The hopper of a filling machine stands on two square tubes, 40 x 40 x 3 mm, in stainless steel. At each of its four feet a vertical M8 bolt passes right through the tube, with the hopper's 4 mm foot on top and a nut, 13 mm across flats, underneath. Tightened to 10 kN, the bolt would squeeze the hollow tube flat and then work loose.

Design what keeps the tube's two walls apart at the bolt. The tube will be drilled to suit your part. Both of its faces must stay flat, as foot and nut bear there. Wash water runs over the tube and must not get inside. Quantity: 240 a year, four to a machine.

A length of round tube across the hollow section carries the bolt's force from face to face. It is 40 mm long, flush with both faces, and is welded in at both ends, which also keeps water out of the square tube. Both welds are then ground flush, as foot and nut would otherwise stand on the beads. Stainless 304 matches its neighbour.

The bore is 10 mm, which leaves the M8 bolt 1 mm all round. A 2 mm wall makes the outside 14 mm and the section 75 mm². At 10 kN that is 133 MPa, below the 205 MPa or so at which 304 yields. A 1 mm wall would have 35 mm² and see 289 MPa. The 13 mm nut also bears mainly on the sleeve's end.

It is stock tube, sawn to length. Nothing is turned or drilled.

CAD program (FreeCAD, mm):

```python
"""Cradle sleeve."""

import FreeCAD as App
import Part
from FreeCAD import Vector

CRADLE_TUBE = 40
SLEEVES = {10: (18, 3), 8: (14, 2), 5: (10, 2)}
bolt = 8
length = CRADLE_TUBE

d, wall = SLEEVES[bolt]
base = Vector(0, 0, -length / 2)
tube = Part.makeCylinder(d / 2, length, base).cut(Part.makeCylinder(d / 2 - wall, length, base))

result = tube
Part.show(result)
```
